Under each rear corner of a self-driving cart a safety scanner hangs upside down and sweeps a beam 52 mm above the floor. At that height a slight lean makes the beam strike the floor, so its level must be adjustable. Design what holds the scanner.

- Support: a frame tube, 25.4 mm wide, whose near face is 42 mm from the scanner's axis. Two M4 threads in its top lie 58 mm from the axis, 16 mm to either side.
- The scanner's base faces up, 32.7 mm above the tube's top. It has three M3 threads, 7 mm deep, evenly spaced on a 17 mm radius, one of them towards the tube.
- The body is 60 mm square and stands turned, so that a corner reaches towards the tube.
- Adjustment: 1.5° in any direction, lockable from above.
- Scanner mass: 0.27 kg.
- Leads pass on one side; stay within 30 mm of the axis sideways.
- Sixty a year, for indoor use.

At 52 mm height, a lean of 1.5° brings the beam to the floor within 2 m. The bracket must therefore be stiff and easy to set.

It is a Z of 3.04 mm S235, 56 mm wide: a foot on the tube, a riser, and a shelf over the scanner. Two bends make it from a laser-cut blank, and it is zinc plated. The riser stands in line with the tube's near face, so it takes no room from the scanner's turned corner.

The shelf's underside is 1.5 mm above the scanner's base. Three M3 screws through the shelf draw the scanner up, and three M4 set screws on a 25 mm radius push it down. All six are turned from above and lock each other. The shelf runs 22 mm past the axis, which leaves 9.5 mm of metal beyond the last hole centres.

The foot has two 4.5 mm holes and ends 1.4 mm short of the tube's far face.

The part in OpenSCAD (millimetres):

```openscad
// Scanner bracket. It stands on the frame tube and hangs a scanner, to watch the cart's rear and one flank from below the body.
// z = 0 is the floor. The scanner's axis stands at x = 0, y = -347, and the tube lies on its +y side.

$fn = 96;
eps = 0.01;

SIDES = [-1, 1];
CLEAR_3 = 3.4;
CLEAR_4 = 4.5;
SHEET = 1.9;
DECK_T = 3.04;
SILL_Z = 60;
SEAM_Y = -305;
TUBE = 25.4;
PAN_TOP = SILL_Z + SHEET;
LOW_TOP = PAN_TOP + TUBE;
SCANNER_BEAM = 68;
PULL_R = 17;
PUSH_R = 25;
LEVEL_GAP = 1.5;
NOSE_SCANNER_Y = -347;
NOSE_BEAM_Z = 52;
NOSE_SCANNER_TOP = NOSE_BEAM_Z + SCANNER_BEAM;
BRACKET_W = 56;
BRACKET_Y = [-369, SEAM_Y, -281];
BRACKET_SCREW_X = 16;
BRACKET_SCREW_Y = -289;
BRACKET_UNDER = NOSE_SCANNER_TOP + LEVEL_GAP;
BEND_R = 3;  // inside radius

function arc(centre, r, from, to, steps = $fn / 4) =
    [for (i = [0:steps]) let (a = from + (to - from) * i / steps) centre + r * [cos(a), sin(a)]];

// Tapped holes are drawn at their major diameter.
module drill(d, depth) {
    translate([0, 0, -eps]) cylinder(d = d, h = depth + 2 * eps);
}

// The section of the bent sheet, with its inside and outside radii.
module bent_section() {
    outer_r = BEND_R + DECK_T;
    upper = [BRACKET_Y[1] - BEND_R, BRACKET_UNDER - BEND_R];
    lower = [BRACKET_Y[1] + outer_r, LOW_TOP + outer_r];
    polygon(concat(
        [[BRACKET_Y[0], BRACKET_UNDER]],
        arc(upper, BEND_R, 90, 0),
        arc(lower, outer_r, 180, 270),
        [[BRACKET_Y[2], LOW_TOP], [BRACKET_Y[2], LOW_TOP + DECK_T]],
        arc(lower, BEND_R, 270, 180),
        arc(upper, outer_r, 0, 90),
        [[BRACKET_Y[0], BRACKET_UNDER + DECK_T]]
    ));
}

// Three places round the scanner's axis, the first towards the tube.
module trio(radius) {
    for (a = [90:120:330])
        translate([radius * cos(a), radius * sin(a), 0]) children();
}

// In the sheet behind a scanner's base: three screws draw the scanner against three set screws.
module levelling_holes() {
    trio(PULL_R) drill(CLEAR_3, DECK_T);
    trio(PUSH_R) drill(4, DECK_T);
}

difference() {
    rotate([90, 0, 90])
        linear_extrude(height = BRACKET_W, center = true)
            bent_section();

    translate([0, NOSE_SCANNER_Y, BRACKET_UNDER]) levelling_holes();

    for (s = SIDES)
        translate([s * BRACKET_SCREW_X, BRACKET_SCREW_Y, LOW_TOP]) drill(CLEAR_4, DECK_T);
}
```
